The sliding scale of a plunger gauge must not turn about the spindle by more than 1 degree in all. A 2 mm steel pin sticks out sideways from the spindle's carrier, level with the spindle's axis, and ends 11.3 mm from it. The part to be designed guides this pin. From the middle of the part's mounting, the pin's centre travels from 3 mm below to 4 mm above.

Two bosses with M1.6 threads stand 13.8 mm from the axis, 3 mm above and below the middle. Their seats face the rear, 3.2 mm behind the axis. The moving carrier sweeps out to 9 mm from the axis, a round wall stands at 16.8 mm, and a circuit board lies 5 mm in front. Changing the gauge's tip presses the pin forward or back with 5 N. It works dry and enclosed. Yearly quantity: 20,000.

Play in the slot turns the scale less the farther out it sits, so I put the slot near the pin's end, 10.25 mm from the axis. A width of 2.1 mm leaves 0.1 mm of play, and 0.1 / 10.25 is 0.56 degrees. With every tolerance at its worst it reaches 1.1 degrees, which misses the limit. So the slot is 2.05 mm wide and held to ±0.03 mm. Even a pin 0.025 mm under size then has at most 0.105 mm of play, and 0.105 / 10.25 is 0.59 degrees.

The part is an angle of 0.5 mm stainless 304 strip, made in a progressive die. Its foot lies on the two bosses, and its 7 mm leg carries the slot. The slot is 11 mm long, so the pin keeps 1.5 mm free at one end of its travel and 0.5 mm at the other.

The 5 N acts about 2 mm beyond the screw heads. Over the 13 mm wide foot that is 10 N·mm, or 18 MPa. Holes and slot stay clear of the bend. The foot's outer corners are rounded by 2 mm to fit the round wall.

The model, in FreeCAD:

```python
"""Guide. An angle: the origin is its outer corner, the foot runs to -x, the slotted leg to +z.

In the gauge y is up and z points to the front; the origin lies 10 mm beside the spindle's axis and 3.7 mm behind it.
"""

import FreeCAD as App
import Part
from FreeCAD import Vector

GUIDE_SCREWS = [(-13.8, sy * 3) for sy in (1, -1)]
GUIDE_X, GUIDE_Z, GUIDE_T, GUIDE_R, GUIDE_L = -10, -3.2, 0.5, 0.5, 13
GUIDE_FOOT, GUIDE_H, GUIDE_CORNER, GUIDE_HOLE, SLOT_W, SLOT_L = 5.8, 7, 2, 1.8, 2.05, 11  # the slot's width is held to ±0.03


def fillet_at(shape, radius, midpoints):
    edges = [e for e in shape.Edges if any(e.CenterOfMass.isEqual(p, 1e-4) for p in midpoints)]
    return shape.makeFillet(radius, edges)


profile = [(0, 0), (0, GUIDE_H), (-GUIDE_T, GUIDE_H), (-GUIDE_T, GUIDE_T), (-GUIDE_FOOT, GUIDE_T), (-GUIDE_FOOT, 0), (0, 0)]
wire = Part.makePolygon([Vector(x, -GUIDE_L / 2, z) for x, z in profile])
guide = Part.Face(wire).extrude(Vector(0, GUIDE_L, 0))
guide = fillet_at(guide, GUIDE_R, [Vector(-GUIDE_T, 0, GUIDE_T)])
guide = fillet_at(guide, GUIDE_R + GUIDE_T, [Vector(0, 0, 0)])
guide = fillet_at(guide, GUIDE_CORNER, [Vector(-GUIDE_FOOT, sy * GUIDE_L / 2, GUIDE_T / 2) for sy in (1, -1)])
guide = fillet_at(guide, GUIDE_T, [Vector(-GUIDE_T / 2, sy * GUIDE_L / 2, GUIDE_H) for sy in (1, -1)])

z = GUIDE_T - GUIDE_Z
r = SLOT_W / 2
y = SLOT_L / 2 - r
slot = Part.Wire([
    Part.LineSegment(Vector(0, -y, z - r), Vector(0, y, z - r)).toShape(),
    Part.Arc(Vector(0, y, z - r), Vector(0, y + r, z), Vector(0, y, z + r)).toShape(),
    Part.LineSegment(Vector(0, y, z + r), Vector(0, -y, z + r)).toShape(),
    Part.Arc(Vector(0, -y, z + r), Vector(0, -y - r, z), Vector(0, -y, z - r)).toShape(),
])
guide = guide.cut(Part.Face(slot).extrude(Vector(-GUIDE_T, 0, 0)))

for x, y in GUIDE_SCREWS:
    guide = guide.cut(Part.makeCylinder(GUIDE_HOLE / 2, GUIDE_T, Vector(x - GUIDE_X, y, 0)))

result = guide
Part.show(result)
```
